- Clamps the root of an inflatable tube on its case, and guides the tube on its way up.
- Datum: the case's flat top at the tube's axis; z up.
- Tube: 80 mm outside, with a root bead 85 across and 6 high on the case. A wire in the bead anchors the tube's lengthwise cords. A fixed ring backs it from inside. The bead must be squeezed by 1 mm to seal.
- Case: M5 threads at 66 × 76 mm spacing.
- A beam rests round it and lifts away: 94 mm bore, with a 96 mm square recess below, whose ceiling is at z 15.5.
- The shield above has an opening of about 130 × 120 mm round the tube; its inside lies at z 95 along the crown.
- Load: 2.5 bar in a tube that swells to 160 mm pulls with 0.25 × π/4 × 160² = 5.0 kN.
- The tube rolls out of itself above this part, and then swells there. Wet, some mortar.
- 20 a year.

The bead has to be held down against 5 kN and the tube led upward, so I combine a clamp flange and a sleeve in one turned piece of 6061-T6.

The recess over the bead is 5 mm deep for the bead's 6, which gives the squeeze when the flange meets the case. It is 88.5 mm wide, so the rubber has somewhere to go. Four M5 screws carry 1.25 kN each, about 88 MPa.

The flange is 9 mm thick and has flats at 93 mm, to fit the beam's square recess. With 5 mm screw heads it reaches 14 mm, under the 15.5 mm ceiling.

The sleeve is 90 mm outside, 2 mm clear of the beam and 1 mm clear of the screw heads, and 81 mm inside, 0.5 mm clear of the tube. It ends at 75.5 mm. Its inner edge there has a 4 mm radius, over which the swollen tube bends outward to 160 mm. That takes 4 of the wall's 4.5 mm. A sleeve of 87 mm whose last 8 mm flare to 85 mm would be plainer, but the flare leans only 14° and ends in a sharp rim 0.5 mm wide, which can cut the tube at that bend.

The model, in OpenSCAD:

```openscad
// Bladder guard. Clamps the bladder's bead, and leads the bladder up to the shield's opening.
//
// The origin lies on the tube's axis, 10.5 mm below the case's top; z up.

$fn = 360;

CLEARANCE = 5.5;  // M5
LEAD_IN = 0.5;
BEAD_H = 6;
BEAD_SQUEEZE = 1;
MAST_FOOT = 10.5;
GUARD_D = 90;
GUARD_BORE = 81;
GUARD_END = 86;
GUARD_RIM_R = 4;
GUARD_RECESS = 88.5;
GUARD_FLANGE_D = 112;
GUARD_FLANGE_W = 93;
GUARD_FLANGE_T = 9;
GUARD_HOLES = [66, 76];
BOTH = [-1, 1];
eps = 0.1;

module section() {
    flange_top = MAST_FOOT + GUARD_FLANGE_T;
    recess_end = MAST_FOOT + BEAD_H - BEAD_SQUEEZE;

    polygon(concat(
        [
            [GUARD_FLANGE_D / 2 - LEAD_IN, MAST_FOOT],
            [GUARD_FLANGE_D / 2, MAST_FOOT + LEAD_IN],
            [GUARD_FLANGE_D / 2, flange_top - LEAD_IN],
            [GUARD_FLANGE_D / 2 - LEAD_IN, flange_top],
            [GUARD_D / 2, flange_top],
            [GUARD_D / 2, GUARD_END - LEAD_IN]
        ],
        // rounds the inner edge, over which the swollen tube bends outward
        [for (a = [90 : 3 : 180])
            [GUARD_BORE / 2 + GUARD_RIM_R + GUARD_RIM_R * cos(a),
             GUARD_END - GUARD_RIM_R + GUARD_RIM_R * sin(a)]],
        [
            [GUARD_BORE / 2, recess_end + LEAD_IN],
            [GUARD_BORE / 2 + LEAD_IN, recess_end],
            [GUARD_RECESS / 2, recess_end],
            [GUARD_RECESS / 2, MAST_FOOT + LEAD_IN],
            [GUARD_RECESS / 2 + LEAD_IN, MAST_FOOT]
        ]
    ));
}

module mast_screws() {
    for (a = BOTH, b = BOTH)
        translate([a * GUARD_HOLES[0] / 2, b * GUARD_HOLES[1] / 2, MAST_FOOT - eps])
            cylinder(d = CLEARANCE, h = GUARD_FLANGE_T + 2 * eps);
}

module guard() {
    difference() {
        intersection() {
            rotate_extrude() section();
            translate([-GUARD_FLANGE_W / 2, -GUARD_FLANGE_W / 2, MAST_FOOT - eps])
                cube([GUARD_FLANGE_W, GUARD_FLANGE_W, GUARD_END - MAST_FOOT + 2 * eps]);
        }
        mast_screws();
    }
}

guard();
```
